- This part carries the resistance winding of a flat 100 W braking resistor.
- Datum: the middle of its cable-end face, x along it, y across, z up.
- Winding: 84 turns of 0.4 mm wire at 0.75 mm pitch, wound at a pull of 6 N. Each turn is 99 mm long. The wire crosses both flat faces square and moves on by half a pitch at each edge. The turns must never touch.
- Terminals: nickel strips 4 x 0.5 mm on the middle plane. One at y = 7.5 runs the whole length; one at y = -7.5 reaches 8 mm in. Each winding end is welded to a tab on the top face that reaches 4.9 mm in from its end.
- A plug at each end locates it by a central round-ended peg, 7 x 2.2 mm and 4 mm long.
- A coat of silicate cement, baked after winding, beds the turns and holds terminals and plugs.
- Room: 51.8 x 8.2 x 81 mm, shared with wire and sand.
- Up to 850 V between the long strip and the first turn; about 315 °C, with sudden pulses.
- 20,000 a year.

Voltage at 315 °C calls for a ceramic, and one constant section with three bores suits extruded steatite. At 46 x 5 mm with half-round edges, a turn of 0.4 mm wire measures 82 + π x 5.4 = 99 mm.

The length is 73 mm. The turns span 62.3 mm, which leaves 5.4 mm at each end for the weld tabs. It also gives 7.4 mm of surface from the long strip, round the end, to the first turn. Inside, 2 mm of ceramic parts the strip from the wire.

The terminal bores are 5 x 1 mm and the peg's bore is 7.2 x 2.4 mm, 0.1 mm larger all round than the peg.

Both edges are grooved before firing. Ribs 0.3 mm thick and 0.25 mm high leave 0.45 mm for the wire. They lean by 4°, because the wire moves on 0.375 mm while it rounds an edge.

The grooves part the turns only at the edges. At 315 °C a turn of nichrome grows about 0.2 mm more than the steatite, and the pull of 6 N has stretched it by only 0.02 mm. The slack could bow a wire by about 1 mm across a flat face, where the next turn is 0.35 mm away. So the cement must cover the turns on both flat faces too.

The model, in CadQuery:

```python
"""Former."""

import math
import cadquery as cq

FORMER_L = 73
PEG_W = 7
PEG_T = 2.2
PEG_PLAY = 0.2
FORMER_W, FORMER_T = 46, 5  # leaves 1.2 for sand above and below the wire
WIRE_D, TURNS, WIRE_PITCH = 0.4, 84, 0.75  # 8.3 m of NiCr 80/20 at 8.67 ohm/m
RIB_T, RIB_H, RIB_R = 0.3, 0.25, 2.2  # between the grooves in the former's edges
STRIP_T = 0.5
STRIP_W = 4
TAIL_Y = 7.5

lean = math.degrees(math.atan(WIRE_PITCH / 2 / (FORMER_T + WIRE_D)))
former = (
    cq.Workplane("YZ")
    .slot2D(FORMER_W, FORMER_T)
    .slot2D(PEG_W + PEG_PLAY, PEG_T + PEG_PLAY)
    .pushPoints([(-TAIL_Y, 0), (TAIL_Y, 0)])
    .slot2D(STRIP_W + 2 * STRIP_T, 2 * STRIP_T)
    .extrude(FORMER_L)
)
for side in (-1, 1):
    middle = (FORMER_L / 2 - side * WIRE_PITCH / 4, side * (FORMER_W / 2 + RIB_H - RIB_R))
    rib = (
        cq.Workplane("XY")
        .cylinder(RIB_T, RIB_R)
        .rotate((0, 0, 0), (0, 1, 0), 90 + side * lean)
        .val()
    )
    ribs = (
        cq.Workplane("XY")
        .center(*middle)
        .rarray(WIRE_PITCH, 1, TURNS, 1)
        .eachpoint(lambda loc: rib.moved(loc), True)
    )
    former = former.union(ribs)

result = former
```
